Behind a robot's crosswise beam, cables run from the beam's root to the fixed end of a drag chain, whose lower run then lies along the beam. Something must carry both. Measure from the beam's root end, its back face and its underside. M5 threads in the back face lie at 30, 330, 630 and 930 mm, 75 mm up. The chain is 56 mm wide, centred 82 mm behind the face; its end bracket is 60 mm wide, stands 14.5 mm up at 670 mm, and takes two M4 screws 18 mm apart. The beam travels at 1.5 m/s, and at one end of its way it passes a cabinet: within 165 mm of the root, nothing may reach more than 65 mm back, or it meets the cabinet's hinge screws when the beam's end buffer is pressed in. We build 300 a year.

A folded channel carries the cables and stiffens itself, so this is 1.5 mm DC01, laser-cut, bent and painted.

The inner wall is 74 mm high, to reach the four M5 screws with metal above them. The floor is 118 mm wide, which holds the 60 mm bracket centred 82 mm out, with a 32 mm lip outside it to keep chain and cables in at speed.

That width would hit the cabinet near the root. From 172 mm to the root end the floor therefore narrows to 58 mm, 7 mm inside the 65 mm allowed. A 3 mm slit at the step parts the narrow floor's lip from the wide floor, so each lip can be bent on its own line. The tray is 960 mm long, which takes in the last screw at 930 mm.

The part in CadQuery (millimetres):

```python
"""Cross tray, drawn where it sits on the robot.

The beam's root end is at y = 100, its back face at x = -240 and its underside at z = 485.
Distances from the root run toward -y, and those behind the face toward -x.
"""

import cadquery as cq

CLEAR = {3: 3.4, 4: 4.5, 5: 5.5, 6: 6.6, 8: 9, 10: 11, 16: 17.5}
SHEET = 1.5
CROSS_X = (-240, -180)
CROSS_TRAY_Y, CROSS_TRAY_W, CROSS_TRAY_Z = (-860, 100), 118, 498
TRAY_NECK_Y, TRAY_NECK_W = -75, 58  # narrower where it comes up to the cabinet
CHAIN_END_L = 30
CHAIN_SCREW = 9
CROSS_CHAIN_X = -322
CROSS_CHAIN = [(-552, 770), (-625, 770, 200), (-848, 722, 135), (-848, 519.5, 85), (-540, 519.5)]

near, floor, relief = CROSS_X[0], CROSS_TRAY_Z, TRAY_NECK_Y + 2 * SHEET
far, neck = near - CROSS_TRAY_W, near - TRAY_NECK_W


def folded(left, span, t=SHEET):
    """Sheet channel from x = left to the beam, bent at each corner to an inside radius of one thickness."""
    return (
        cq.Workplane("XZ", origin=(0, span[0], 0))
        .moveTo(left, floor + 32)
        .lineTo(left, floor + 2 * t)
        .tangentArcPoint((2 * t, -2 * t))
        .lineTo(near - 2 * t, floor)
        .tangentArcPoint((2 * t, 2 * t))
        .lineTo(near, floor + 74)
        .lineTo(near - t, floor + 74)
        .lineTo(near - t, floor + 2 * t)
        .tangentArcPoint((-t, -t))
        .lineTo(left + 2 * t, floor + t)
        .tangentArcPoint((-t, t))
        .lineTo(left + t, floor + 32)
        .close()
        .extrude(-(span[1] - span[0]))
    )


# bend relief where the neck's outer wall meets the wide part
relief_slot = cq.Workplane("XY", origin=(neck, TRAY_NECK_Y, floor)).box(
    2 * SHEET, relief - TRAY_NECK_Y, 32, centered=False
)
tray = folded(far, (CROSS_TRAY_Y[0], TRAY_NECK_Y)).union(
    folded(neck, (TRAY_NECK_Y, CROSS_TRAY_Y[1])).cut(relief_slot)
)

cross_tray_screws = (
    cq.Workplane("YZ", origin=(near, sum(CROSS_TRAY_Y) / 2, 560))
    .rarray(300, 1, 4, 1)
    .circle(CLEAR[5] / 2)
    .extrude(-SHEET)
)
cross_end_screws = (
    cq.Workplane("XY", origin=(CROSS_CHAIN_X, CROSS_CHAIN[-1][0] - CHAIN_END_L, floor))
    .pushPoints([(-CHAIN_SCREW, 0), (CHAIN_SCREW, 0)])
    .circle(CLEAR[4] / 2)
    .extrude(SHEET)
)

result = tray.cut(cross_tray_screws).cut(cross_end_screws)
```
